Behind the tool of a six-axis robot, this housing turns with the roll reducer and carries a fork that swings ±125° on the bend axis. Measure from the point where both axes cross. The roll reducer's output is 218 mm behind: 164 mm pilot, twenty M8 on 146 mm, ten above, ten below, 13° apart, and an 8 mm pin 73 mm to the left. The bend reducer's fixed side is 52 mm right: 140 mm pilot, eight M10 on 116 mm at ±25, ±55, ±85 and ±115° from ahead, and an 8 mm pin 58 mm ahead. On the left a 58 mm bearing sleeve enters, its 78 mm flange seated 57.5 mm out and drilled for six M4 on 69 mm. A 90 mm sleeve enters from behind, its 98 mm collar seated 211.5 mm back; two mitre gears, 85 mm across, meet inside in grease. The fork's bridge passes 80 mm from the bend axis and, fully bent, 57 mm from the roll axis. The payload is 1.62 kN, with its centre up to 492 mm from the crossing point. Keep it light. Yearly need: 3,000.

Low weight decides for aluminium: A356, cast in sand with cores for the gear room and heat-treated to T6 so that it bears the screws' load.

The fork leaves 57 mm beside the roll axis, so the neck has a radius of 55 mm. Inside, the core leaves 91 mm, and the wall is 9.5 mm, but only 6.5 mm where the bend reducer's seat cuts into the neck's right side. The payload bends the neck with 1,620 x (0.492 + 0.128) = 1,004 N m, which gives 1,004,000 / 69,500 = 14.4 MPa. The knuckle's radius is 76 mm, 4 mm inside the fork's bridge.

The rear flange is 36 mm thick under its M8 screws. They stand on an open land on the flange's front side, where washers and a key can reach. The left sleeve's flange gets six M4 threads, because warm aluminium lets go of a press fit. Two ports serve to fill and drain the grease, and each side has a pad with two M8 threads. The seats for reducers and sleeves are machined from three sides.

CAD program (CadQuery, mm):

```python
"""Wrist housing."""

from math import cos, radians, sin, tan
import cadquery as cq

pitches = {4: 0.7, 8: 1.25, 10: 1.5}
tap_drills = {4: 3.3, 8: 6.8, 10: 8.5}
ways = {"down": (0, 0, -1), "left": (0, 1, 0), "right": (0, -1, 0), "rear": (-1, 0, 0)}


def facing(way, x=0, y=0, z=0):
    return cq.Workplane(cq.Plane((x, y, z), (0, 1, 0) if way == "rear" else (1, 0, 0), ways[way]))


def polar(r, angle):
    return r * cos(radians(angle)), r * sin(radians(angle))


stock = 3
lead_in = 0.8
shim_t = 0.5
grease_d = 8
j4_groups = [polar(73, side + 13 * (k - 4.5)) for side in (90, 270) for k in range(10)]
j5_groups = [polar(58, side * angle) for side in (1, -1) for angle in (25, 55, 85, 115)]
trunnion_spots = [polar(69 / 2, 30 + 60 * k) for k in range(6)]

forearm_length = 1280
forearm_end = 1000
j4_face, j4_carrier_r = 62, 82
j5_face, j5_carrier_r = 70, 70
bolt_land_w = 8
sleeve_y = (34, 86)
sleeve_seat_y = 64
trunnion_seat_y = 57.5
trunnion_flange_d = 78
neck_x = forearm_length - forearm_end - j4_face  # from the wrist centre back to the J4 carrier
wrist_flange_r, wrist_bolt_x, neck_r, knuckle_r, knuckle_y = 93, 182, 55, 76, (-56, sleeve_seat_y)
wrist_land_r = 64  # the bolts stand on an open land, on the flange's front side, and not in a groove
neck_profile = [(0, neck_x + 4 + stock), (wrist_flange_r, neck_x + 4 + stock), (wrist_flange_r - 1, wrist_bolt_x - 2, 4), (60.5, wrist_bolt_x - 2, 3), (neck_r, 140, 60), (neck_r, 20), (0, 20)]
wrist_pad_y = 98
wrist_pad_holes = [(-200, -36), (-200, 36)]
j5_case_y = -122
j5_seat = j5_face + j5_case_y  # Y of the J5 carrier's seat
port_boss_d = 18

# planes of the turned outlines, in (r, distance along the axis)
REAR = cq.Plane((0, 0, 0), (0, 1, 0), (0, 0, 1))
LEFT = cq.Plane((0, 0, 0), (1, 0, 0), (0, 0, 1))
RIGHT = cq.Plane((0, 0, 0), (1, 0, 0), (0, 0, -1))


def outline(plane, corners):
    """A closed wire through the corners, each rounded by its radius."""
    points, runs = [cq.Vector(c[0], c[1], 0) for c in corners], []
    for k, (p, corner) in enumerate(zip(points, corners)):
        if len(corner) < 3:
            runs.append([p])
            continue
        a = (points[k - 1] - p).normalized()
        b = (points[(k + 1) % len(points)] - p).normalized()
        r, half = corner[2], a.getAngle(b) / 2
        runs.append([p + a * (r / tan(half)), p + (a + b).normalized() * (r / sin(half) - r), p + b * (r / tan(half))])
    wire = cq.Workplane(plane).moveTo(runs[0][0].x, runs[0][0].y)
    for k, run in enumerate(runs):
        if k:
            wire = wire.lineTo(run[0].x, run[0].y)
        if len(run) > 1:
            wire = wire.threePointArc((run[1].x, run[1].y), (run[2].x, run[2].y))
    return wire.close()


def turned(plane, corners):
    """Revolves the (r, z) outline about the plane's y axis."""
    return outline(plane, corners).revolve(360, (0, 0, 0), (0, 1, 0))


def drills(workplane, spots, d, depth, drill=None, drill_depth=None):
    """Pointed tools at the spots, d across to the depth and then on by the drill."""
    step = [(d / 2, -depth), (drill / 2, -depth), (drill / 2, -drill_depth)] if drill else [(d / 2, -depth)]
    r, bottom = step[-1]
    line = [(0, 1), (d / 2, 1), *step, (0, bottom - 0.6 * r)]
    tool = cq.Workplane("XZ").polyline(line).close().revolve(360, (0, 0, 0), (0, 1, 0)).val()
    return workplane.pushPoints(spots).eachpoint(lambda loc: tool.moved(loc), True)


def taps(workplane, spots, d, depth, through=None):
    return drills(workplane, spots, d, depth, tap_drills[d], through or depth + 1.6 * pitches[d])


def dowel_hole(workplane, x):
    """An 8 mm reamed hole; the point is that of its 7.85 drill."""
    line = [(0, 1), (4, 1), (4, -9.6), (0, -9.6 - 0.3 * 7.85)]
    tool = cq.Workplane("XZ").polyline(line).close().revolve(360, (0, 0, 0), (0, 1, 0)).val()
    return workplane.pushPoints([(x, 0)]).eachpoint(lambda loc: tool.moved(loc), True)


# the casting's skin
skin = turned(REAR, neck_profile).union(
    turned(LEFT, [(0, knuckle_y[0] - stock), (knuckle_r, knuckle_y[0] - stock), (knuckle_r, -14, 10), (66, 0, 10), (64, 60, 12), (49, 60), (48, knuckle_y[1] + stock), (0, knuckle_y[1] + stock)])
)
pad = cq.Workplane("XY").box(32, wrist_pad_y - 76, 96).edges("|Y").fillet(5)
for s in (1, -1):
    skin = skin.union(pad.translate((-200, s * (wrist_pad_y + 76) / 2, 0)))
skin = skin.union(facing("left", -100, neck_r + 2).circle(port_boss_d / 2).extrude(-8))
skin = skin.union(facing("down", 0, 18, -68).circle(port_boss_d / 2).extrude(-8))

# its cores
core = turned(REAR, [(0, 0), (44, 0), (44, 25), (45.5, 28), (45.5, 128), (41, 132), (41, neck_x + 12), (0, neck_x + 12)]).union(
    turned(LEFT, [(0, -70), (46, -70), (46, 38, 6), (25, 38), (25, 75), (0, 75)])
)
body = skin.cut(core)

# flange: face, J4 carrier pilot, sleeve collar and sleeve bore
flange_y, collar_y = neck_x + 4, neck_x - 6 - shim_t
body = body.cut(turned(REAR, [
    (0, flange_y + 2 * stock), (95, flange_y + 2 * stock), (95, flange_y),
    (j4_carrier_r + lead_in, flange_y), (j4_carrier_r, flange_y - lead_in), (j4_carrier_r, neck_x),
    (49.5, neck_x), (49.5, collar_y),
    (45 + lead_in, collar_y), (45, collar_y - lead_in), (45, 126), (0, 126),
]))
body = body.cut(dowel_hole(facing("rear", -neck_x), 73))
body = body.cut(drills(facing("rear", -neck_x), j4_groups, 9, neck_x - wrist_bolt_x + 1))

# right: knuckle face and J5 carrier pilot
body = body.cut(turned(RIGHT, [
    (0, stock - knuckle_y[0]), (knuckle_r + 1, stock - knuckle_y[0]), (knuckle_r + 1, -knuckle_y[0]),
    (j5_carrier_r + lead_in, -knuckle_y[0]), (j5_carrier_r, -knuckle_y[0] - lead_in), (j5_carrier_r, -j5_seat), (0, -j5_seat),
]))
body = body.cut(dowel_hole(facing("right", 0, j5_seat), 58))
body = body.cut(taps(facing("right", 0, j5_seat), j5_groups, 10, 26))

# left: knuckle face, sleeve flange and sleeve bore
sleeve_flange_r = (trunnion_flange_d + 1) / 2
body = body.cut(turned(LEFT, [
    (0, knuckle_y[1] + stock), (50, knuckle_y[1] + stock), (50, knuckle_y[1]),
    (sleeve_flange_r, knuckle_y[1]), (sleeve_flange_r, trunnion_seat_y),
    (29 + lead_in, trunnion_seat_y), (29, trunnion_seat_y - lead_in), (29, sleeve_y[0] - 2), (0, sleeve_y[0] - 2),
]))
body = body.cut(taps(facing("left", 0, trunnion_seat_y), trunnion_spots, 4, 9))

# pads
body = body.cut(taps(facing("left", 0, wrist_pad_y), wrist_pad_holes, 8, 9, 12))
body = body.cut(taps(facing("right", 0, -wrist_pad_y), wrist_pad_holes, 8, 9, 12))

# grease ports
body = body.cut(taps(facing("left", -100, neck_r + 2), [(0, 0)], grease_d, 10, 14))
body = body.cut(taps(facing("down", 0, 18, -68), [(0, 0)], grease_d, 10, 25))

# bolt land
result = body.cut(turned(REAR, [
    (wrist_land_r, wrist_bolt_x - bolt_land_w), (wrist_flange_r + 1, wrist_bolt_x - bolt_land_w),
    (wrist_flange_r + 1, wrist_bolt_x), (wrist_land_r, wrist_bolt_x),
]))
```
